- Keeps grit out of the six blind bores of a climbing robot's foot pad, where small plungers slide.
- It lies in a recess of the pad, 19.4 × 33.4 mm and 0.9 mm deep with 3 mm corners, and a flat cover closes over it.
- Plungers: 4 mm across, smooth nylon, in two rows 12 mm apart, with three in each row at 12 mm pitch, centred on the recess. They run in 4.3 mm guides in pad and cover, so each can shift 0.15 mm to any side.
- Each plunger slides 5 mm, pushed out by a spring of only 0.2 N, so drag must be very low.
- A key on each plunger comes to rest against the underside of this part at the end of its stroke.
- Dry sand and rock dust; no oil.
- 27 are needed each year.

With only 0.2 N to push a plunger out, a rubber lip would be likely to hold it in. Felt touches lightly, catches dust in its fibres and needs no oil.

The sheet is 1 mm thick in a 0.9 mm recess, so the cover squeezes it by 0.1 mm and holds it without glue or screws. The holes are 3.6 mm for 4 mm plungers: 0.2 mm a side is more than the plungers' play of 0.15 mm, which still leaves 0.05 mm of contact at full play. Holes of 3.9 mm would add less drag, but they grip by only 0.05 mm a side, so a plunger that is pushed aside could leave a gap of up to 0.1 mm behind it, where dust gets in. The tighter holes add drag, so try one pad first: the 0.2 N springs must still push every plunger right out. Between neighbouring holes 8.4 mm of felt remains, so they do not pull each other out of shape.

Outside, it measures 19.4 × 33.4 mm with 3 mm corners, the same as the recess, whose walls keep the holes centred on the plungers. If it were 0.2 mm smaller on every side, it could lie that far off, and a gap of up to 0.15 mm could open at full play. Felt gives at its edges, so it still goes in flat. The felt also softens the knock when a key reaches the end of its stroke.

A laser cuts outline and holes in one pass, with no die to pay for.

CAD program (CadQuery, mm):

```python
"""Pad wiper."""

import cadquery as cq

PAD_CORNER = 3
SPINE_PITCH = 12
WIPER = (19.4, 33.4, 1)  # fills the pad's recess, which centres the holes
WIPER_HOLE = 3.6  # grips a 4 mm plunger by 0.2 a side, more than its play of 0.15


def grid(xs, ys):
    return [(x, y) for x in xs for y in ys]


SPINE_HOLES = grid((-SPINE_PITCH / 2, SPINE_PITCH / 2), (-SPINE_PITCH, 0, SPINE_PITCH))


def make_pad_wiper():
    """Clamped between pad and cover, it wipes the plungers and cushions their keys"""
    return (
        cq.Workplane("XY")
        .box(*WIPER, centered=(True, True, False))
        .edges("|Z")
        .fillet(PAD_CORNER)
        .faces(">Z")
        .workplane(origin=(0, 0, 0))
        .pushPoints(SPINE_HOLES)
        .hole(WIPER_HOLE)
    )


result = make_pad_wiper()
```
